A crop-spraying drone travels with its front side arms swung back along the frame. This part catches and holds one arm.

Datum: middle of the beam's top face, at the part's station.

- The beam is 25 mm wide, with M4 tapped holes on its centreline 12 mm either way along it.
- The folded arm is a 38 mm tube. Its axis passes 50.4 mm outboard of the datum and 61.7 mm above it. Toward the tail it runs 10° inboard and rises 6°.
- A 6 mm hose runs along the tube. At this part its centre lies 29 mm below the tube's axis and 5 mm outboard of it, which leaves 7 mm between hose and tube for whatever reaches under the arm.
- The arm arrives from outboard, moving inboard and about 3° downward.
- The hinge carries the arm's weight; this part stops it swinging out on the road. It sees no flight load.
- Closed and opened by hand, without tools.
- A battery lid passes 6.5 mm inboard of the datum.
- Outdoors, wet, 0 to 40 °C.
- 20,000 a year.

The tube has to click in at a slant and come out by hand, so I make a fixed ramp below it and a springing jaw above, in one moulding of PA6-GF30.

The jaw's lip stands 16.5 mm above the tube's axis, against a radius of 19. It lifts about 4 mm as the slanting tube passes. Over some 41 mm of arc, 3.1 mm thick on average, that strains it about 1 %, which is high for a glass-filled nylon in daily use, so its life is to be tested. A flared tip leads the tube in.

The bed has a radius of 19.9 mm at its middle and widens toward both faces, so a tube lying 10° askew does not bind on the edges.

The 16 mm body is cored from both sides to a 3 mm web, which keeps the sections near the jaw's thickness. Open-ended slots in the foot take the two screws, and the mould's halves form them without pins. They open in opposite directions and allow no adjustment along the beam: the screw heads clear the body by only 0.2 mm. The mould parts on the middle plane and a slide forms the sole. The holding force is to be measured on first mouldings.

The model, in CadQuery:

```python
"""Arm hook."""

import math
import cadquery as cq

BEAM_Y = 152.5
BEAM_Z = (496, 546)
HOOK_JAW = (202.9, 607.7)
FOOT_SLOT = 12


def tan(degrees):
    return math.tan(math.radians(degrees))


def polar(r, degrees):
    return r * math.cos(math.radians(degrees)), r * math.sin(math.radians(degrees))


def rect(x0, x1, y0, y1, r=0):
    """An outline is a counterclockwise list of corners (x, y, radius)."""
    return [(x0, y0, r), (x1, y0, r), (x1, y1, r), (x0, y1, r)]


def inset(corners, by, least=0.5):
    """The outline moved inward; rounded corners keep the least radius."""
    moved = []
    for a, b, c in zip(corners[-1:] + corners[:-1], corners, corners[1:] + corners[:1]):
        u, v = (cq.Vector(q[0] - p[0], q[1] - p[1]).normalized() for p, q in ((a, b), (b, c)))
        shift = cq.Vector(-u.y - v.y, u.x + v.x) * (by / (1 + u.dot(v)))
        moved.append((b[0] + shift.x, b[1] + shift.y, b[2] and max(b[2] - math.copysign(by, u.cross(v).z), least)))
    return moved


def outline(corners, z):
    """The closed wire through the corners at height z, with its corners rounded."""
    face = cq.Face.makeFromWires(cq.Wire.makePolygon([cq.Vector(c[0], c[1], z) for c in corners], close=True))
    for radius in sorted({c[2] for c in corners if c[2]}):
        spots = [c[:2] for c in corners if c[2] == radius]
        face = face.fillet2D(
            radius,
            [v for v in face.Vertices() if any(math.dist(v.toTuple()[:2], s) < 1e-4 for s in spots)],
        )
    return face.outerWire()


def straight(edge):
    return abs(edge.Length() - (edge.endPoint() - edge.startPoint()).Length) < 1e-5


def flat(face):
    """A straight-edged face as a true plane."""
    lines = [cq.Edge.makeLine(e.startPoint(), e.endPoint()) for e in face.Edges()]
    return cq.Face.makeFromWires(cq.Wire.assembleEdges(lines))


def lofted(rows):
    """Straight-sided loft through rows of (height, outline); its flat sides are true planes."""
    skin = cq.Solid.makeLoft([outline(corners, z) for z, corners in rows], True)
    faces = [flat(f) if all(straight(e) for e in f.Edges()) else f for f in skin.Faces()]
    return cq.Workplane(obj=cq.Solid.makeSolid(cq.Shell.makeShell(faces)))


def pad(corners, z0, z1, draft):
    """The outline at z0 extruded to z1, narrowing by the draft."""
    return lofted([(z0, corners), (z1, inset(corners, abs(z1 - z0) * tan(draft)))])


JAW_LIP = 16.5  # from the folded tube's axis: the jaw springs 4 to let the slanting tube pass


def jaws(x, y):
    """A ramp under the folded arm and a spring jaw over it, about its axis."""
    ramp = [(-6, -24, 6), (24, -24, 0), (24, -22.6, 0), (14, -20.3, 3), (-0.5, -20.3, 0)]
    spring = [(4, JAW_LIP, 0), (14.5, JAW_LIP, 2), (24, 23.5, 0.8), (22.2, 26, 0.8), (14.2, 20.3, 2), (5, 23.8, 20), (-23.8, 23.8, 23.6)]
    return [(x + dx, y + dy, r) for dx, dy, r in ramp + spring]


x, y = HOOK_JAW[0] - BEAM_Y, HOOK_JAW[1] - BEAM_Z[1]
plan = [(-5, 1, 0), (12, 1, 0), *jaws(x, y), (x - 23.8, y - 6, 8), (-4, 14, 10)]

# a foot on the beam, with a screw slot at each end (z)
foot = lofted([(0, rect(-6, 12.5, 0, 3.3)), (FOOT_SLOT + 4, rect(-5.7, 12.2, 0, 3.14))])
slot = (
    cq.Sketch()
    .polygon([
        (-2.25, FOOT_SLOT - 2.5),
        (2.25, FOOT_SLOT - 2.5),
        (2.4, FOOT_SLOT + 5),
        (-2.4, FOOT_SLOT + 5),
        (-2.25, FOOT_SLOT - 2.5),
    ])
    .vertices("<Y")
    .fillet(2)
)
foot = foot.cut(cq.Workplane("XZ", origin=(0, 4, 0)).placeSketch(slot).extrude(5))

# cored from both sides
round_jaw = [(x + dx, y + dy, 0.6) for dx, dy in (polar(23.6, angle) for angle in (247, 230, 214, 200))]
core = pad([(-1.5, 4.5, 1), (11.5, 4.5, 1), (x - 10, y - 24.6, 0.8), *round_jaw, (-1, 13, 2)], 8.2, 1.5, 1)

jaw_bed = (
    cq.Workplane("XZ", origin=(x, y, 0))
    .polyline([(0, -8.5), (21.5, -8.5), (19.9, 0), (21.5, 8.5), (0, 8.5)])
    .close()
    .revolve(360, (0, 0), (0, 1))
)

half = pad(plan, 0, 8, 1).union(foot).cut(core)
hook = half.union(half.mirror("XY")).cut(jaw_bed)

result = hook
```
